The head closes a small reaction vessel inside a microwave cavity and brings its lines in. It sits in a metal sleeve whose lower face is z 0: bore 44 up to z 20, then 36 up to z 95. At 2.45 GHz that narrow bore, with your part in it, must damp by at least 40 dB. The vessel screws in from below with an M36 x 2 neck, 28 mm inside, whose rim ends at z 13.9 and seals on a 28 x 2 O-ring. Five 1/4-28 flat-bottom fittings go in on top, up to 9.6 mm across. Through two of them a 3.2 mm tube runs on into the vessel. A spray nozzle with a 6 mm long M5 thread hangs in the centre. An M6 set screw comes through the sleeve at z 72, reaching 8 mm past its bore. Expect DMF at 90 °C and 1.7 bar. 150 a year.

The material decides the damping. Filled with PTFE, permittivity about 2.1, a 36 mm bore cuts off at 3.4 GHz and damps 0.6 dB/mm, so 75 mm gives 45 dB. PEEK, at about 3.2, would give roughly 29 dB and miss the target. PTFE also stands hot DMF. I turn it from bar and drill the long passages in a jig.

A 43.8 mm foot fills the wide bore and stops on the sleeve's step; a 35.8 mm stem fills the rest. The foot has the M36 x 2 thread and a shallow recess that keeps the O-ring in place while the vessel is off.

One port is central and four lie at 12 mm radius. Further out, their 3.3 mm passages would miss the vessel's 28 mm bore; further in, they would use up the 2.4 mm between the widest fittings. The central passage ends in the nozzle's M5 thread.

The set screw enters a blind 6.2 mm hole midway between two passages, with 3.8 mm of PTFE to each, and keeps the head from turning with the vessel.

The model, in OpenSCAD:

```openscad
// Vessel head, drawn at its height in the machine: the sleeve's lower face, z 0 in the brief, is at z 143 here.

$fn = 96;
eps = 0.01;

M5_PITCH = 0.8;
PORT_D = 6.35;
PORT_CORE = 5.5;
PORT_THREAD = 7;
PORT_DEPTH = 9.5;
CORD = 2;
PLUG_Z = 143;
SPIGOT_R = 22;
STEM_Z = 163;
STEM_R = 18;  // this bore, filled with PTFE, is below cut-off at 2.45 GHz and damps 0.6 dB a mm: 46 dB in all
HEAD_R = 28;
HEAD_TOP = 238;
SET_SCREW_D = 6;
SET_SCREW_L = 16;  // 8 deep in the PTFE, between two passages: it bears 6 N m
PASSAGE_D = 3.3;
VESSEL_THREAD = 36;
VESSEL_BORE = 28;
SEAL_STEP = 157;
CEILING = 158.5;
RELIEF = 4;

// Wash, add, vent, resin, probe
module at_head_ports() {
    translate([0, 0, HEAD_TOP]) children();
    for (angle = [-30:90:240])
        rotate(angle) translate([12, 0, HEAD_TOP]) children();
}

// A hole from the origin along -z, starting eps above it
module hole(d, depth) {
    translate([0, 0, -depth]) cylinder(d = d, h = depth + eps);
}

// A blind tapped hole, its core drilled three pitches deeper
module tapped(d, pitch, depth) {
    hole(d, depth);
    hole(d - pitch, depth + 3 * pitch);
}

module port() {
    hole(PORT_D, PORT_THREAD);
    hole(PORT_CORE, PORT_DEPTH);
}

// The half section (r, z) of the head
module head_section() {
    recess = VESSEL_BORE / 2 + CORD - 0.15;  // the recess keeps the O-ring while the vessel is off
    stem = STEM_R - 0.1;
    spigot = SPIGOT_R - 0.1;
    thread = VESSEL_THREAD / 2;

    polygon([
        [0, CEILING],
        [recess, CEILING],
        [recess, SEAL_STEP],
        // tapped bore, with a relief before its floor
        [thread + 0.2, SEAL_STEP],
        [thread + 0.2, SEAL_STEP - RELIEF],
        [thread, SEAL_STEP - RELIEF],
        [thread, PLUG_Z],
        // spigot and stem
        [spigot, PLUG_Z],
        [spigot, STEM_Z - 0.5],
        [spigot - 0.5, STEM_Z],
        [stem, STEM_Z],
        [stem, HEAD_TOP - 0.5],
        [stem - 0.5, HEAD_TOP],
        [0, HEAD_TOP]
    ]);
}

module head() {
    difference() {
        rotate_extrude() head_section();
        at_head_ports() {
            port();
            hole(PASSAGE_D, HEAD_TOP - CEILING + eps);
        }
        translate([0, 0, CEILING]) rotate([180, 0, 0]) tapped(5, M5_PITCH, 7);
        // set screw
        rotate(105) translate([HEAD_R - 2, 0, 215]) rotate([0, 90, 0])
            hole(SET_SCREW_D + 0.2, SET_SCREW_L + 0.5);
    }
}

head();
```
